Wing panels on our aircraft are kept from sliding off by a small steel plate across the seam on the upper skin. It needs a firm M3 thread on each side, 10.5 mm from the seam and 21 mm apart. Design one block that serves both sides of the right front latch: 600 a year.

On each side a 3 mm rib stands against the seam, and the block can be bonded to the rib's far face. The skin above is 0.8 mm thick on the panel and 1 mm on the body. It falls about 6° outboard and rises about 10° aft, and the plate lies parallel to it.

The worst pull along the span is a 1.5 kg panel at 25 g, shared by two latches: 184 N each. The screws reach up to 5.8 mm below the block's top, and the one on the body is undone before every journey.

The top slopes in two directions and the number is small, so the block is sintered from PA12 powder, without tooling.

Width follows from the thread pitch: 21 less two 3 mm ribs and two 0.1 mm glue lines leaves 14.8 mm. The hole is then in the middle, and the same block fits both sides. When the panel tries to leave, the plate pulls each block toward the seam and so against its rib. The glue only keeps it in place.

It is 16 mm long and about 8.5 mm high under the screw. The sloping top lies parallel to the plate, so the screw stands square to it. A 4 mm hole takes a heat-set M3 insert 5 mm long, because a thread in the nylon itself would wear with every rigging. The hole runs right through, which leaves room for the screw's end.

The part in FreeCAD (millimetres):

```python
"""Right front latch block, drawn where it sits in the right panel.

x = 0 is the middle of the aircraft, so the seam is at x = -335 and outboard is -x; y runs aft, and z up from the wing's chord plane.
"""

import math

import FreeCAD as App
import Part
from FreeCAD import Vector

SEAM = 335
LEADING = [(0, -35), (100, -27), (200, -9), (335, 32), (450, 86), (600, 158), (800, 249), (1000, 337), (1200, 425), (1280, 465),
           (1360, 516), (1440, 580), (1520, 648), (1560, 685), (1582, 715), (1594, 745), (1600, 780)]
TRAILING = [(0, 841), (100, 835), (200, 811), (335, 753), (460, 676), (545, 624), (600, 602), (665, 594), (760, 606), (860, 630),
            (1032, 684), (1270, 770), (1510, 856), (1560, 874), (1582, 881), (1594, 878), (1600, 866)]
CROWN = [(0, 72), (150, 68), (335, 56), (600, 38), (800, 28), (1032, 21.6), (1150, 21), (1270, 19.8), (1350, 18.6), (1430, 16.6),
         (1510, 14), (1560, 10), (1585, 6), (1600, 1.8)]
BELLY = [(0, 33), (150, 31), (335, 24), (600, 15), (1032, 9), (1510, 5.4), (1560, 4.2), (1585, 2.9), (1600, 1.2)]
AIRFOIL = {1: (1.0, 1.0, 0.3), -1: (1.25, 0.55, 1.8)}  # fullness at nose, middle and tail, above (1) and below (-1); the tail is reflexed, which trims the wing
CENTRE_SKIN, PANEL_SKIN = 1.0, 0.8
TAIL_LAND = 0.35  # each skin is thinned by this much at the trailing edge, which gives the bond a land
GLUE = 0.1
PLY = 3
LATCH_YS = {"front": 125, "rear": 383}
LATCH_PITCH = 21
LATCH_SINKS = {"front": (1.35, 1.2), "rear": (1.15, 1.0)}  # the blocks' faces under the plate, in the centre body and in the panel


def along(rows, x):
    """The value at span station x, on a smooth curve through the rows."""
    def slope(i):
        if i == 0:
            return 0
        before = rows[i][0] - rows[i - 1][0]
        rate = (rows[i][1] - rows[i - 1][1]) / before
        if i == len(rows) - 1:
            return 1.2 * rate
        after = rows[i + 1][0] - rows[i][0]
        return (rate * after + (rows[i + 1][1] - rows[i][1]) / after * before) / (before + after)

    k = min(sum(row[0] <= abs(x) for row in rows), len(rows) - 1) - 1
    (x0, a), (x1, b) = rows[k], rows[k + 1]
    step, t = x1 - x0, (abs(x) - x0) / (x1 - x0)
    return (1 + 2 * t) * (1 - t) ** 2 * a + t * t * (3 - 2 * t) * b + step * t * (1 - t) * ((1 - t) * slope(k) - t * slope(k + 1))


def spread(a, b, count):
    return [a + (b - a) * k / count for k in range(count + 1)]


def airfoil(s, side):
    nose, middle, tail = AIRFOIL[side]
    return math.sqrt(s) * (1 - s) * (nose * (1 - s) ** 2 + 2 * middle * s * (1 - s) + tail * s * s)


AIRFOIL_PEAK = {side: max((airfoil(s, side), s) for s in spread(0, 1, 200)) for side in AIRFOIL}


def wall_at(x):
    return CENTRE_SKIN if abs(x) < SEAM else PANEL_SKIN


def chord_ends(x, inset=0):
    """Leading and trailing y at x, inside a skin that is inset thick."""
    lean = math.hypot(1, along(LEADING, abs(x) + 0.5) - along(LEADING, abs(x) - 0.5))
    return along(LEADING, x) + inset * lean, along(TRAILING, x)


def rise(x, s, side, wall, inner):
    """z of the skin at the share s of the chord."""
    peak, peak_at = AIRFOIL_PEAK[side]
    share = airfoil(s, side) / peak
    skin = 0 if inner else wall * (share if s < peak_at else 1)
    return side * ((along(CROWN if side > 0 else BELLY, x) - wall) * share - TAIL_LAND * s ** 8 + skin)


def skin_z(x, y, side, inner=False):
    front, back = chord_ends(x, wall_at(x) * inner)
    return rise(x, min(max((y - front) / (back - front), 0), 1), side, wall_at(x), inner)


def seat(x, y, side, lift=0.0):
    """The place on the outer skin over (x, y), with z pointing out of it."""
    across = Vector(1, 0, skin_z(x + 0.5, y, side) - skin_z(x - 0.5, y, side))
    aft = Vector(0, 1, skin_z(x, y + 0.5, side) - skin_z(x, y - 0.5, side))
    out = across.cross(aft) * side
    out.normalize()
    across.normalize()
    return App.Placement(Vector(x, y, skin_z(x, y, side)) + out * lift,
                         App.Rotation(across, out.cross(across), out, "ZXY"))


def shift(x, y, z):
    return App.Placement(Vector(x, y, z), App.Rotation())


def latch_seat(where):
    return seat(SEAM + 1, LATCH_YS[where], 1, 0.15) * shift(-1, 0, 0)


def latch_screws(where):
    return [latch_seat(where) * shift(k * LATCH_PITCH / 2, 0, 0) for k in (-1, 1)]


def latch_faces(where):
    return [place * shift(0, 0, -sink) for place, sink in zip(latch_screws(where), LATCH_SINKS[where])]


def latch_block(where):
    face = latch_faces(where)[1]
    length, width, height = LATCH_PITCH - 2 * PLY - 2 * GLUE, 16, 17
    block = Part.makeBox(length, width, height,
                         Vector(SEAM + LATCH_PITCH / 2 - length / 2, face.Base.y - width / 2, face.Base.z - height / 2))
    above = Part.makeBox(60, 60, 30, Vector(-30, -30, 0)).transformed(face.toMatrix())
    hole = Part.makeCylinder(2, 30, Vector(0, 0, -15)).transformed(face.toMatrix())
    return block.cut(above).cut(hole)


part = latch_block("front")

result = part.mirror(Vector(0, 0, 0), Vector(1, 0, 0))
Part.show(result)
```
